- Six a year, to hold the fixed end of a linear actuator that tilts a rotorcraft's control stick.
- Datum: the upper face of the frame's top ring, and the craft's centre line.
- The actuator ends in a ball joint, centred at radius 278 and 29 mm up. Its stud points outward: a hexagon 16 mm across flats seats at radius 298, followed by an M10 thread 11 mm long.
- The ring is 6.35 mm thick and reaches in to radius 294 here. It has two 6.6 mm holes at radius 305.9, 14 mm to either side of the actuator's line.
- A sloping cone closes the space above: 54 mm over the ring at radius 314, and lower further out.
- Load: 750 N along the actuator, both ways.

The load pulls and pushes 29 mm above the ring, so the block mostly has to resist tipping: 750 × 29 = 21.8 N m.

A piece of 6061-T6 flat bar is enough, 15.9 × 44.5 mm and sawn 40 mm high. Its inner face stands at radius 298 and gives the stud's hexagon a flat seat. The M10 thread goes right through at 29 mm, which leaves 6 mm of metal above it and more thread than the stud needs.

Two M6 threads enter from below, 28 mm apart and midway through the thickness. Tipping about the edge, 7.9 mm away, loads each screw with about 1.4 kN, well under what an M6 is tightened to. They are 16 mm deep, so the screws get a good grip in aluminium, and they end below the M10 hole.

At 40 mm high the block stays about 14 mm under the cone. Drilling and tapping in a jig is the only other machining.

CAD program (FreeCAD, mm):

```python
"""Anchor block. It stands on the ring at z = 0; x points outward from its inner face, which lies at radius 298."""

import FreeCAD as App
import Part
from FreeCAD import Vector

DRUM_TOP = 1200
STICK_FOOT_Z = 1229
ANCHOR = (15.875, 44.45, 40)
ANCHOR_SCREWS = 28
COARSE = {3: 0.5, 4: 0.7, 5: 0.8, 6: 1, 8: 1.25, 10: 1.5, 12: 1.75, 16: 2}
X = Vector(1, 0, 0)
Z = Vector(0, 0, 1)


def drill(shape, d, depth, direction, *places):
    """Holes that go in the given direction from each place."""
    return shape.cut([Part.makeCylinder(d / 2, depth, place, direction) for place in places])


def tap(shape, d, depth, direction, *places, pitch=None):
    """Blind tapped holes: the thread, and three pitches of core hole under it."""
    pitch = pitch or COARSE[d]
    shape = drill(shape, d, depth, direction, *places)
    return drill(shape, round(d - pitch + 0.01, 1), depth + 3 * pitch, direction, *places)


block = Part.makeBox(*ANCHOR, Vector(0, -ANCHOR[1] / 2, 0))
block = drill(block, 10, ANCHOR[0], -X, Vector(ANCHOR[0], 0, STICK_FOOT_Z - DRUM_TOP))
block = tap(block, 6, 16, Z, *[Vector(ANCHOR[0] / 2, side * ANCHOR_SCREWS / 2, 0) for side in (-1, 1)])

result = block.removeSplitter()
Part.show(result)
```
